A rubber track is tensioned by moving its front wheel. This part carries that wheel's axle on the hull's side and lets it move 16 mm forward and 5 mm back.

Datum: axle centre in its normal position, and the hull's face. The hull has four M8 threads at ±62 mm along and ±24 mm in height. The axle has an M12 thread 12.5 mm long and a 30 mm collar, which must seat 26 mm off the hull. The belt pulls the wheel rearward with up to 1,330 N, 71.5 mm off the hull.

An M8 jack screw pushes forward on the part's rear end, at axle height and 10 mm off the hull. Its fixed block begins 99 mm behind the axle. The wheel's inner face is 51.5 mm off the hull.

Mud and water get everywhere here. 120 a year.

The belt's pull acts well off the hull, so the part must resist tipping as well as sliding: 1,330 N × 71.5 mm = 95 N m. I mill it from 6061-T6 as a 14 mm plate, 169 mm long, with a 36 mm boss that rises to 26 mm and gives the axle's collar a full seat. The M12 thread goes right through the boss.

Four slots, 9 mm wide with 21 mm between end centres, give the travel. They are set 5.5 mm rearward of the screws, which splits it into 16 mm forward and 5 mm back.

The ends are 72 mm high to surround the slots; between them the plate narrows to 44 mm to save weight. When the axle tips at full take-up, the front screws take about 95 / 0.136 = 700 N together, and the waist sees 700 × 72 / 1,437 = 35 MPa.

The rear end is 90 mm from the axle. Fully back, it still clears the jack's block by 4 mm. At 14 mm thick it also covers the jack screw's tip.

The part in build123d (millimetres):

```python
"""Idler slide."""

from build123d import *

CLEARANCE = {3: 3.4, 4: 4.5, 5: 5.5, 6: 6.6, 8: 9}
AXLE_ROOT_X = 252
AXLE_THREAD = 12
SLIDE_ENDS, SLIDE_H, SLIDE_WAIST, SLIDE_T, SLIDE_BOSS, SLIDE_SLACK, SLIDE_TAKE_UP = (-79, 90), 72, 44, 14, 36, 5, 16
SLIDE_SCREWS = [(y, z) for y in (-62, 62) for z in (-24, 24)]  # a straight key reaches them through the idler's windows
HULL_X = 226
UP = (Align.CENTER, Align.CENTER, Align.MIN)


def up(z):
    return Pos(0, 0, z)


def outline(points, radius=0, plane=Plane.XY):
    with BuildSketch(plane) as shape:
        Polygon(*points, align=None)
        if radius:
            fillet(shape.vertices(), radius)
    return shape.sketch


def cut(places, *steps):
    """Sinks a round hole of (diameter, depth) points at each place."""
    with BuildPart() as tool:
        revolve(outline([(0, 0), *[(d / 2, -z) for d, z in steps], *[(0, -steps[-1][1])] * bool(steps[-1][0])], plane=Plane.XZ), Axis.Z)
    with Locations(*places):
        add(tool.part, mode=Mode.SUBTRACT)


def holes(places, diameter, depth):
    cut(places, (diameter, 0), (diameter, depth))


def posts(places, diameter, height):
    with Locations(*places):
        Cylinder(diameter / 2, height, align=UP)


def moved(points, origin):
    return [(x + origin[0], y + origin[1]) for x, y in points]


(front, rear), travel = SLIDE_ENDS, SLIDE_SLACK + SLIDE_TAKE_UP
edge = [(front, SLIDE_H / 2), (front + 46, SLIDE_H / 2), (front + 60, SLIDE_WAIST / 2), (rear - 60, SLIDE_WAIST / 2), (rear - 46, SLIDE_H / 2), (rear, SLIDE_H / 2)]
with BuildPart() as slide:
    with BuildSketch():
        add(outline([(y, -z) for y, z in edge] + edge[::-1], 10))
        with Locations(*moved(SLIDE_SCREWS, (travel / 2 - SLIDE_SLACK, 0))):
            SlotCenterToCenter(travel, CLEARANCE[8], mode=Mode.SUBTRACT)
    extrude(amount=SLIDE_T)
    posts([Pos()], SLIDE_BOSS, AXLE_ROOT_X - HULL_X)
    holes([up(AXLE_ROOT_X - HULL_X)], AXLE_THREAD, AXLE_ROOT_X - HULL_X)

result = slide.part
```
